An earth wire is soldered to this part, which connects it to the steel bracket of a guitar switch. It is clamped flat between the bracket's leg, 10 mm wide, and an insulating spacer 10.2 mm wide and 17.8 mm high. Two sleeves 4.4 mm across pass through, 4.6 mm above and below the pack's centre. Two signal lugs, 4 mm wide, leave the same end of the pack 4.6 mm above the centre and bend into this part's plane, so it must keep well clear of them. Two M3 screws, tightened to 0.3 N m, clamp the pack. The wire must be reachable beyond the spacer with a hand iron. It carries no more than a few volts, indoors. 200,000 a year.

Good contact and easy soldering settle the material: brass C260, 0.3 mm thick, pierced and blanked in two stations, then nickel plated. It stays flat, so the die needs no bend.

The clamped part is 10 by 16.2 mm and lies inside the spacer's outline, so the screws press it evenly against the bracket. Its 4.5 mm holes pass over the sleeves freely.

The solder tail leaves level with the lower hole. It is 2.9 mm wide, so its upper edge is 5.7 mm below the signal lugs, and a blob of solder does not bridge them. It reaches 12.2 mm from the pack's centre, 7.1 mm past the spacer, and ends in a 1.6 mm eye that holds the wire while it is soldered. The web beside the eye is 0.65 mm, over twice the thickness, so it pierces cleanly.

The model, in FreeCAD:

```python
"""Ground lug."""

import FreeCAD as App
import Part
from FreeCAD import Vector

SCREW_SPAN = 9.2
STACK_HOLE = 4.5
SCREWS = [(0, SCREW_SPAN / 2), (0, -SCREW_SPAN / 2)]
GROUND_T = 0.3
CORNER_R = 0.3
ROOT_W, ROOT_H, ROOT_R = 10, 16.2, 1  # the clamped part
GROUND_W, GROUND_EYE, GROUND_L = 2.9, 1.6, 12.2

root = Part.makeBox(ROOT_W, ROOT_H, GROUND_T, Vector(-ROOT_W / 2, -ROOT_H / 2, 0))
corners = [e for e in root.Edges if abs(e.CenterOfMass.z - GROUND_T / 2) < 1e-4]
root = root.makeFillet(ROOT_R, corners)

eye_x = -GROUND_L + GROUND_W / 2
y0 = -SCREW_SPAN / 2 - GROUND_W / 2
y1 = -SCREW_SPAN / 2 + GROUND_W / 2
outline = Part.Wire([
    Part.LineSegment(Vector(eye_x, y0, 0), Vector(0, y0, 0)).toShape(),
    Part.LineSegment(Vector(0, y0, 0), Vector(0, y1, 0)).toShape(),
    Part.LineSegment(Vector(0, y1, 0), Vector(eye_x, y1, 0)).toShape(),
    Part.Arc(
        Vector(eye_x, y1, 0),
        Vector(-GROUND_L, -SCREW_SPAN / 2, 0),
        Vector(eye_x, y0, 0),
    ).toShape(),
])
lug = Part.Face(outline).extrude(Vector(0, 0, GROUND_T))

ground = root.fuse(lug).removeSplitter()

# where the neck leaves the root
shoulders = [
    e for e in ground.Edges
    if abs(e.CenterOfMass.z - GROUND_T / 2) < 1e-4
    and abs(e.CenterOfMass.x + ROOT_W / 2) < 0.1
    and abs(e.CenterOfMass.y + SCREW_SPAN / 2) < GROUND_W / 2 + 0.1
]
ground = ground.makeFillet(CORNER_R, shoulders)

for x, y in SCREWS:
    ground = ground.cut(Part.makeCylinder(STACK_HOLE / 2, GROUND_T + 2, Vector(x, y, -1)))
ground = ground.cut(
    Part.makeCylinder(GROUND_EYE / 2, GROUND_T + 2, Vector(eye_x, -SCREW_SPAN / 2, -1))
)

result = ground
Part.show(result)
```
